The left jaw of a parallel gripper slides along y on an acetal body. The datum is the crank's axis, with x pointing back to the arm.

The rail is a wall that runs from x = -12.8 to -11.5 at its lower edge, z = -8, and from x = -12.65 to -11.4 at its top edge, z = 6. Behind its lower edge there is 1.6 mm of room before a servo's case, but only up to z = -6.5; above that the wall is thicker and reaches back to x = -10.3. The deck lies at z = 4.6, with a rib 2 mm high from x = -6 to -4.8. The channel between wall and rib is free for this jaw and runs on under the opposite jaw, up to z = 7.

A link lies at z = 9.3. Its pin, with a knurl 2.2 mm across and 2.9 mm long, stands at x = 0, 8.1 mm outward of the pad's seat. A foam pad, 25.5 x 18.5 x 3 mm, is centred at x = -27. Shut, its seat comes within 1.6 mm of the axis, where a 9 mm hub stands.

The pad presses with at least 10 N. 2,000 a year.

The pad presses 27 mm ahead of the link's pin, so the jaw tries to turn on its rail and bind. Its body is 12 mm wide; on that length alone, 10 N at the pad would load the guide with 10 x 27/12 = 23 N at each end. A guide bar, 5.2 x 2.1 mm, reaches 14 mm past the pad's seat in the free channel. The guide becomes 26 mm long and the load falls to about 10 N.

The jaw is moulded in ABS, which slides on acetal and takes the pin's knurl in a 2.17 mm hole. A hook 1.2 mm thick goes up behind the rail's lower edge. A notch 3.5 mm deep in the inner face clears the hub when the jaws are shut.

The finger tapers from 12 mm to 3 mm at the tip. It is hollowed from outside to walls of about 2 mm, so that these cool without sink marks. The last 4 mm of the tip and the 4.5 mm thick part over the deck stay solid; they cool more slowly and may sink a little, but a hollow there can't make the jaw bind. Two bosses in the hollow take M2 brass inserts.

The model, in FreeCAD:

```python
"""Left jaw. The pad's seat lies on y = 0, not the crank's axis; the jaw lies toward -y and its guide bar points to +y. x and z are the brief's."""

import math
import FreeCAD as App
import Part
from FreeCAD import Vector

LEAD_IN = 0.4  # chamfer of sockets, pilots and guides
STANDARD_WIDTH = 19.8  # of the standard servo
OPENING = 31.8
GRIP_TOP = 4.6
GRIP_BOTTOM = -8
GRIP_INSIDE, RAIL_FRONT, RAIL_RIB, RIB_H, RAIL_STEP = 10.2, 12.8, 1.4, 1.4, 1.5
GUIDE_X, GUIDE_W, GUIDE_H = 6, 1.2, 2  # two ribs on the deck leave a channel behind the rail and one before the back plate
BAR_L, BAR_ROOT, BAR_PLAY = 14, 1, 0.1  # each jaw's guide bar reaches so far past its face, in a channel of its own
JAW_TIP, JAW_KNEE, JAW_TAIL, JAW_TIP_T, JAW_T, JAW_TOP, JAW_BOTTOM = -40, -17, 4, 3, 12, 9.2, -10.5
JAW_WALL, JAW_CUT = 2, ((-5.6, 0), (-3, 3.5), (3, 3.5), (5.6, 0))  # the cut clears the crank's hub
INSERT_X, INSERT_D, INSERT_L, INSERT_TOP = (-31, -21.5), 3, 3, 5.2
PAD_T = 3
CRANK_R = 9.5
CRANK_OPEN = 8
LINK = 17.6
KNURL_D = 2.2
KNURL_HOLE = KNURL_D - 0.03  # the knurl's crests stand 0.1 above its diameter and cut into the ABS
PLAY = 0.2  # between moulded pieces that slide
MOULDED_GRIP = 0.08  # of a moulded seat on a metal piece
DRAFT = 0.6


def polar(r, angle):
    return r * math.cos(math.radians(angle)), r * math.sin(math.radians(angle))


CRANK_PIN = polar(CRANK_R, 90 - CRANK_OPEN)
JAW_PIN = CRANK_PIN[1] + math.sqrt(LINK**2 - CRANK_PIN[0] ** 2)
JAW_Y = OPENING / 2 + PAD_T


def guide_bar(side):
    """Front, back and top of a jaw's guide bar. The left jaw's (side -1) runs behind the rail and passes under the right jaw; the right jaw's runs before the back plate."""
    if side < 0:
        return RAIL_RIB - RAIL_FRONT + BAR_PLAY, -GUIDE_X - BAR_PLAY, GRIP_TOP + GUIDE_H + PLAY
    return GUIDE_X + BAR_PLAY, GRIP_INSIDE - BAR_PLAY, JAW_TOP


def jaw_section(side):
    """A jaw seen along the rail, as (x, z): it hooks under the rail's lip, and lies on the deck astride one guide rib (left jaw) or both (right jaw)."""
    front, lip, hook_lip = -RAIL_FRONT - PLAY, RAIL_RIB - RAIL_FRONT + BAR_PLAY, RAIL_RIB - RAIL_FRONT + PLAY - 0.1
    under, groove, low = GRIP_TOP + BAR_PLAY, GRIP_TOP + RIB_H + BAR_PLAY, GRIP_BOTTOM - PLAY
    hook_x, hook_z = -STANDARD_WIDTH / 2 - PLAY, low + RAIL_STEP
    inner, outer, over = GUIDE_X - GUIDE_W - PLAY, GUIDE_X + BAR_PLAY, GRIP_TOP + GUIDE_H + 2 * PLAY
    if side < 0:
        tail = JAW_TAIL
        deck = [(lip, groove), (lip, under), (-outer, under), (-outer, over), (-inner, over), (-inner, under)]
    else:
        tail = guide_bar(side)[1]
        deck = [(lip - 3 * BAR_PLAY, groove), (lip - 3 * BAR_PLAY, over), (-inner, over), (-inner, under),
                (inner, under), (inner, over), (outer, over), (outer, under)]
    return [(JAW_TIP, JAW_BOTTOM), (hook_x, JAW_BOTTOM), (hook_x, hook_z), (hook_lip, hook_z), (hook_lip, low), (front, low), (front, groove),
            *deck, (tail, under), (tail, JAW_TOP), (JAW_TIP, JAW_TOP)]


def drafted(outline, y):
    """Solid from a square-cornered, counterclockwise (x, z) outline on y = 0, narrowing toward y."""
    inset = abs(y) * math.tan(math.radians(DRAFT))
    start = [Vector(x, 0, z) for x, z in outline]
    end = []
    for i, point in enumerate(start):
        along = (point - start[i - 1]).normalize() + (start[(i + 1) % len(start)] - point).normalize()
        end.append(Vector(point.x - inset * along.z, y, point.z + inset * along.x))
    return Part.makeLoft([Part.makePolygon(start + start[:1]), Part.makePolygon(end + end[:1])], True, True)


def rounded_rectangle(x1, x2, z1, z2, r, y):
    """Wire of a rectangle with rounded corners, square to the y axis."""
    corners = [(x2 - r, z1 + r, -90), (x2 - r, z2 - r, 0), (x1 + r, z2 - r, 90), (x1 + r, z1 + r, 180)]
    arcs = []
    for x, z, angle in corners:
        arcs.append([Vector(x, y, z) + Vector(dx, 0, dz) for dx, dz in (polar(r, angle + turn) for turn in (0, 45, 90))])
    edges = []
    for i, points in enumerate(arcs):
        edges.append(Part.Arc(*points).toShape())
        edges.append(Part.LineSegment(points[2], arcs[(i + 1) % 4][0]).toShape())
    return Part.Wire(edges)


side = -1

outward, mid_z = Vector(0, side, 0), (JAW_TOP + JAW_BOTTOM) / 2
pocket_from, pocket_to = JAW_TIP + 2 * JAW_WALL, -RAIL_FRONT - PLAY - JAW_WALL
section, (bar_from, bar_to, bar_top) = jaw_section(side), guide_bar(side)

part = drafted(section, side * JAW_T)
bar_bottom = GRIP_TOP + BAR_PLAY
bar = drafted([(bar_from, bar_bottom), (bar_to, bar_bottom), (bar_to, bar_top), (bar_from, bar_top)], -side * BAR_L)
part = part.fuse(bar).removeSplitter()
part = part.makeChamfer(LEAD_IN, [e for e in part.Edges if abs(e.CenterOfMass.y + side * BAR_L) < 1e-3])

if side < 0:
    # the low bar is rounded into the jaw
    x = bar_from + PLAY
    middle = BAR_ROOT * (1 - math.sqrt(0.5))
    top, tip = Vector(x, 0, bar_top + BAR_ROOT), Vector(x, BAR_ROOT, bar_top)
    low_tip, low_root = Vector(x, BAR_ROOT, bar_top - PLAY), Vector(x, 0, bar_top - PLAY)
    root = Part.Wire([
        Part.Arc(top, Vector(x, middle, bar_top + middle), tip).toShape(),
        Part.LineSegment(tip, low_tip).toShape(),
        Part.LineSegment(low_tip, low_root).toShape(),
        Part.LineSegment(low_root, top).toShape(),
    ])
    part = part.fuse(Part.Face(root).extrude(Vector(bar_to - bar_from - 2 * PLAY, 0, 0))).removeSplitter()

for outline in (((JAW_TIP, JAW_TIP_T), (JAW_KNEE, JAW_T), (JAW_TIP, JAW_T)), JAW_CUT):
    points = [Vector(x, side * y, -JAW_T) for x, y in outline]
    part = part.cut(Part.Face(Part.makePolygon(points + points[:1])).extrude(Vector(0, 0, 2 * JAW_T)))
part = part.cut(Part.makeCylinder(KNURL_HOLE / 2, 2 * JAW_T, Vector(0, side * (JAW_PIN - JAW_Y), -JAW_T)))

inset = (JAW_T - JAW_WALL) * math.tan(math.radians(DRAFT))
pocket_bottom, pocket_top = JAW_BOTTOM + JAW_WALL, JAW_TOP - JAW_WALL
pocket = Part.makeLoft([
    rounded_rectangle(pocket_from, pocket_to, pocket_bottom, pocket_top, 1, side * JAW_T),
    rounded_rectangle(pocket_from + inset, pocket_to - inset, pocket_bottom + inset, pocket_top - inset, 1 - inset, side * JAW_WALL),
], True, True)
part = part.cut(pocket)

for x in INSERT_X:
    part = part.fuse(Part.makeCone(INSERT_D, INSERT_D - 0.2, INSERT_TOP - JAW_WALL, Vector(x, side * JAW_WALL, mid_z), outward))
for x in INSERT_X:
    depth = INSERT_L + 0.6
    part = part.cut(Part.makeCylinder((INSERT_D - MOULDED_GRIP) / 2, depth, Vector(x, side * (INSERT_TOP - depth), mid_z), outward))

result = part.removeSplitter()
Part.show(result)
```
